A protection unit draws its power from a small transformer round a 50 × 16 mm busbar. A separate thin bar inside the winding limits the output by saturating; this part closes the magnetic path round the busbar.

Datum: the centre of the sensor's opening; depth runs from the sensor's closed face.
- Insulating tube round the busbar: 54.6 wide, 27.8 mm high, centred.
- Thin bar: 80% nickel-iron, 3.5 mm square, 69 mm long and centred; its top face lies 19.85 mm below the datum, its depth from 15.25 to 18.75 mm.
- Winding flanges on that bar reach 27 mm to each side.
- Room: 36 mm to each side, 23 mm above, depth 10 to 19.5 mm.
- It must stay far from saturation when the thin bar saturates, and work from 320 A at 50 Hz.
- It must go on after the winding is in place; it is potted afterwards.
- 9,000 a year.

The core has to pass over the busbar's tube and land on a bar that is already wound, so it is a U with its legs down. The legs stand 29 mm from the middle, clear of tube and flanges, and end flat on the thin bar's top face.

The core is drawn for 80% nickel-iron, like the thin bar; it magnetises most easily, once it is annealed after stamping. But to work from 320 A through a single turn, it needs no such alloy. At 0.5 T, the most that it sees as the bar saturates, silicon steel takes about 60 A/m, or some 8 A over the core's 140 mm. It costs less and saturates far later, so the laminations should be changed to it before the die is ordered. Solid metal would carry eddy currents, so I stack 25 laminations of 0.35 mm, 8.75 mm in all. At 9,000 cores that is 225,000 laminations a year, which pays for a stamping die that also interlocks them.

The legs are 5.6 mm wide and the yoke 6 mm. A leg has 49 mm² against the thin bar's 12 mm², so once the flux has spread through the stack, it is a quarter as dense as in the bar. At the joint only ten laminations touch, at about two thirds. Rounded corners follow the case.

The model, in CadQuery:

```python
"""Sensor core."""

import cadquery as cq

WINDING_AT = (-17, -21.6)
CORE_BAR = 3.5

FRONT = -10
DEPTH = FRONT - (WINDING_AT[0] - CORE_BAR / 2)
BAR_TOP = WINDING_AT[1] + CORE_BAR / 2


def block(half_width, v0, v1):
    """A block through the core's depth, centred on x, from v0 to v1 in z."""
    return (
        cq.Workplane("XZ", origin=(0, FRONT, (v0 + v1) / 2))
        .rect(2 * half_width, v1 - v0)
        .extrude(DEPTH)
    )


def make_sensor_core():
    rim = block(34.6, -24.4, 21.6).edges("|Y").fillet(4.6)
    window = block(29, -28.8, 15.6).edges("|Y").fillet(4.4)
    # a U, which the bar closes
    return rim.cut(window).intersect(block(40, BAR_TOP, 30))


result = make_sensor_core()
```
